Two parallel shafts in a circuit breaker's drive turn together through 45°, joined by a link; this crank sits on the end of each, so 6,000 are needed a year. The shaft end is 20 mm in diameter with two flats 16 mm apart, engages over at least 7.2 mm, and has an M8 screw with a 24 mm washer that clamps the crank. The link turns on a 10 mm pin, fixed in the crank 45 mm from the shaft's centre on a line parallel to the flats. The torque peaks at about 70 N m, in dry gas, 10,000 times.

The arm has an easy life; the flats don't. Each is 12 long and bears on one half only, so 70 N m gives a peak pressure of 70,000 / (2 x 7.2 x 12) = 405 MPa. That is beyond S355, so I take 42CrMo4.

The outline is cut by laser from 8 mm plate, a little thicker than the shortest seat, so that the end washer clamps the crank and not the shaft. The bore is broached after cutting, because play in the flats would show as lost motion at the link.

A hub of radius 17 tapers to an eye of radius 10 round the pin. At the edge of the hub the arm is about 29 deep, and the pin's 1.6 kN at 28 mm bends it with only 40 MPa. The pin is welded in, which this steel allows only after preheating.

The part in build123d (millimetres):

```python
"""Coupler crank."""

import math
from build123d import *

CUT = Mode.SUBTRACT


def polar(radius, angle, at=(0, 0)):
    return at[0] + radius * math.cos(math.radians(angle)), at[1] + radius * math.sin(math.radians(angle))


def heading(a, b):
    return math.degrees(math.atan2(b[1] - a[1], b[0] - a[0]))


COUPLER_ARM = 45
LEVER_T = 8
END_SEAT = (20, 16)
PIVOT_D = 10


def web(a, ra, b, rb):
    """Two round ends and the tangent web between them."""
    way, flare = heading(a, b), math.degrees(math.acos((ra - rb) / math.dist(a, b)))
    for at, radius in ((a, ra), (b, rb)):
        with Locations(at):
            Circle(radius)
    outline(polar(ra, way - flare, a), polar(rb, way - flare, b), polar(rb, way + flare, b), polar(ra, way + flare, a))


def outline(*points, radius=0, mode=Mode.ADD):
    area = sum(a[0] * b[1] - a[1] * b[0] for a, b in zip(points, points[1:] + points[:1]))
    with BuildSketch(mode=Mode.PRIVATE) as shape:
        Polygon(*(points if area > 0 else points[::-1]), align=None)
        if radius:
            fillet(shape.vertices(), radius)
    add(shape.sketch, mode=mode)


def bores(d, *points):
    with Locations(*(points or [(0, 0)])):
        Circle(d / 2, mode=CUT)


def flatted(seat, angle=0):
    with BuildSketch(mode=Mode.PRIVATE) as hole:
        Circle(seat[0] / 2)
        Rectangle(2 * seat[0], seat[1], rotation=angle, mode=Mode.INTERSECT)
    return hole.sketch


def flatted_bore(seat, angle=0):
    add(flatted(seat, angle), mode=CUT)


with BuildPart() as crank:
    with BuildSketch():
        web((0, 0), 17, (COUPLER_ARM, 0), 10)
        flatted_bore(END_SEAT)
        bores(PIVOT_D, (COUPLER_ARM, 0))
    extrude(amount=LEVER_T)

result = crank.part
```
